The lowest of four nested cones in a cryopump's 15 K array carries the other three and conducts their heat, up to 1.8 W in all, to the cold stage. Its seat is that stage's underside, a 54 mm flange with indium foil and four M4 threads on a 45 mm circle; the flange stands up 9 mm inside the cone, a cover is clamped below by the same screws, and the next cone's foot, 69.5 mm outside and widening by 4 degrees a side, comes 26 mm above the seat, with a brim that rises at 30 degrees from 62 mm. The inlet is underneath, shaded by a louver over 115 mm diameter; 6 g of charcoal in a 2 mm layer must face away from it with gas free to reach it, and 400 cones are used a year.

Three jobs give three zones: a flat floor to take up cold, a collar to carry the next cone, and a brim for gas and charcoal.

The floor has four 4.5 mm holes and is clamped between indium foils. The collar is 66 mm inside at the foot, 6 mm clear of the stage's flange, and widens by 4 degrees a side. The next cone drops in from above and seats with 0.05 mm for solder. The collar is 36 mm high, so the two overlap by about 10 mm.

The brim rises at 30 degrees, parallel to the next one, and leaves over 19 mm for gas above the charcoal. The charcoal lies on its upper side, hidden from the inlet. The edge, just under 115 mm across, stays in the louver's shadow.

In 0.8 mm OFHC copper the collar costs about 1.8 W × 36 mm / (1,000 W/m K × 1.7 cm²) = 0.4 K. Spinning needs only a mandrel, which suits 400 a year. Nickel plating follows the soldering.

CAD program (FreeCAD, mm):

```python
"""Cone A."""

from math import cos, radians, sin, tan

import FreeCAD as App
import Part
from FreeCAD import Vector

STATION_2_D = 54
STATION_2_PCD = 45
PANEL_T = 0.8
SPIN_R = 2
COLLAR_R, COLLAR_H, COLLAR_TAPER, CONE_PITCH, CONE_SLOPE, CONE_RIMS = 33, 36, 4, 26, 30, (57, 64, 71, 78)
UP = Vector(0, 0, 1)


def polar(r, angle, z=0):
    return Vector(r * cos(radians(angle)), r * sin(radians(angle)), z)


def on_circle(pcd, angles, z=0):
    return [polar(pcd / 2, a, z) for a in angles]


def evenly(n, first=0):
    return [first + 360 * k / n for k in range(n)]


CORNERS = evenly(4, 45)


def right_of(direction):
    """Unit normal on the right of a direction in the XZ plane."""
    return Vector(0, 1, 0).cross(direction).normalize()


def filleted_line(points, corner, shift):
    """Edges and end points of the rounded polyline, shifted to its right."""
    first = points[0] + right_of(points[1] - points[0]) * shift
    edges, start = [], first
    for a, b, c in zip(points, points[1:], points[2:]):
        d1 = (b - a).normalize()
        d2 = (c - b).normalize()
        half = d1.getAngle(d2) / 2
        inward = (d2 - d1).normalize()
        reach = corner * tan(half)
        arc_start = b - d1 * reach + right_of(d1) * shift
        arc_mid = b + inward * (corner / cos(half) - corner) + right_of(d1 + d2) * shift
        arc_end = b + d2 * reach + right_of(d2) * shift
        edges.append(Part.LineSegment(start, arc_start).toShape())
        edges.append(Part.Arc(arc_start, arc_mid, arc_end).toShape())
        start = arc_end
    last = points[-1] + right_of(points[-1] - points[-2]) * shift
    edges.append(Part.LineSegment(start, last).toShape())
    return edges, first, last


def spun(mandrel, thickness=PANEL_T, corner=SPIN_R):
    points = [Vector(x, 0, z) for x, z in mandrel]
    inner, inner_first, inner_last = filleted_line(points, corner, 0)
    outer, outer_first, outer_last = filleted_line(points, corner, thickness)
    rim = Part.LineSegment(inner_last, outer_last).toShape()
    foot = Part.LineSegment(outer_first, inner_first).toShape()
    section = Part.Face(Part.Wire(inner + [rim] + outer[::-1] + [foot]))
    return section.revolve(Vector(0, 0, 0), UP, 360)


def cone_mandrel(k):
    """Each collar nests in the one before; the first has a floor."""
    taper = tan(radians(COLLAR_TAPER))
    foot = COLLAR_R + k * (CONE_PITCH * taper - PANEL_T - 0.05)
    knee = foot + COLLAR_H * taper
    return [(STATION_2_D / 2 + 2 if k else 0, 0), (foot, 0), (knee, COLLAR_H), (CONE_RIMS[k], COLLAR_H + (CONE_RIMS[k] - knee) * tan(radians(CONE_SLOPE)))]


k = 0

result = spun(cone_mandrel(k))
if k == 0:
    # drills run 1 mm past both sides of the floor
    for mouth in on_circle(STATION_2_PCD, CORNERS, -PANEL_T - 1):
        result = result.cut(Part.makeCylinder(4.5 / 2, PANEL_T + 2, mouth, UP))

Part.show(result)
```
